A shaft with eccentric weights shakes our finishing bowl. Its two bearings sit in plates at the ends of an upright tube, which passes their pull into the bowl's deck. That tube is yours.

Heights from the inner face of the lower bearing plate:
- Upper bearing plate: inner face at 377 mm.
- Deck: 15.9 mm thick, bore 270.4 mm, top at 61.9 mm. It is pushed on from below and must stop there by itself.
- Six radial ribs under the deck, from 0 to 46 mm, reach in to a 270 mm circle. They stand every 60°, the first at 5° from the front.
- Both plates have M16 threads right through, on a 210 mm circle. Keep these clear.

The upper bearing's centre is at 412 mm. It pulls sideways with up to 23 kN, turning at 1,238 rpm. Shaft seals close both ends, and the air between them warms up in use. Forty a year.

Stock 10 in pipe, 273 × 12.7 mm, in S235 suits this job: its 247.7 mm bore leaves the bolt circle free, since the M16 threads reach only 226 mm, and it welds to plates, deck and ribs. It is sawn 377 mm long.

The lower 61.9 mm is turned to 270 mm, which gives the deck 0.2 mm a side. The 1.5 mm shoulder at the end of that seat stops the deck at its height, so no jig has to find it. A 2 mm chamfer leads the deck on.

The weakest section is the turned seat just under the shoulder, where 11.2 mm of wall remains. The upper bearing pulls 350 mm above it: 23,000 × 350 / 565,000 mm³ = 14 MPa, which is modest for a load that turns 1,238 times a minute.

A 6 mm hole lets the warm air out, so that pressure cannot build up behind the seals. It is 14 mm above the lower end, below the deck and midway between two ribs.

CAD program (build123d, mm):

```python
"""Drive tube."""

from build123d import *

INCH = 25.4
PLATE_5_8 = 15.88
LEAD_IN = 2
DECK_Z, DECK_T = 630, PLATE_5_8
DECK_TOP = DECK_Z + DECK_T
TUBE_R, TUBE_T, TUBE_SEAT_R = 10.75 * INCH / 2, 12.7, 135  # 10 in pipe, with a turned seat for deck and ribs
BREATHER_AZ, BREATHER_AT, BREATHER_D = 35, 14, 6  # keeps the air between the two inner seals from building up pressure
LOWER_SEAT_Z = 560
UPPER_SEAT_Z = 985
BEARING_PLATE_T = 24
TUBE_Z0, TUBE_Z1 = LOWER_SEAT_Z + BEARING_PLATE_T, UPPER_SEAT_Z - BEARING_PLATE_T


def radial(az, r, z):
    """A place on an upright cylinder: z points outward, y upward."""
    return Rot(0, 0, az) * Pos(0, -r, z) * Rot(90, 0, 0)


def half_section(*points):
    """Half of a round piece, as (radius, height); a third size rounds that corner."""
    with BuildSketch(Plane.XZ) as half:
        with BuildLine():
            Polyline(*[point[:2] for point in points], close=True)
        make_face()
        for r, z, radius in [point for point in points if len(point) == 3]:
            fillet(half.vertices().sort_by_distance((r, z, 0))[0], radius)
    return half.sketch


def tube_seat_profile():
    """As (radius, height), upward; the deck stops on its shoulder."""
    shoulder = DECK_TOP - TUBE_Z0
    return [(TUBE_SEAT_R - LEAD_IN, 0), (TUBE_SEAT_R, LEAD_IN), (TUBE_SEAT_R, shoulder), (TUBE_R, shoulder)]


bore, length = TUBE_R - TUBE_T, TUBE_Z1 - TUBE_Z0
with BuildPart() as pipe:
    revolve(half_section(*tube_seat_profile(), (TUBE_R, length), (bore, length), (bore, 0)), Axis.Z)
    with Locations(radial(BREATHER_AZ, TUBE_SEAT_R, BREATHER_AT)):
        Cylinder(BREATHER_D / 2, 3 * TUBE_T, mode=Mode.SUBTRACT)

result = pipe.part
```
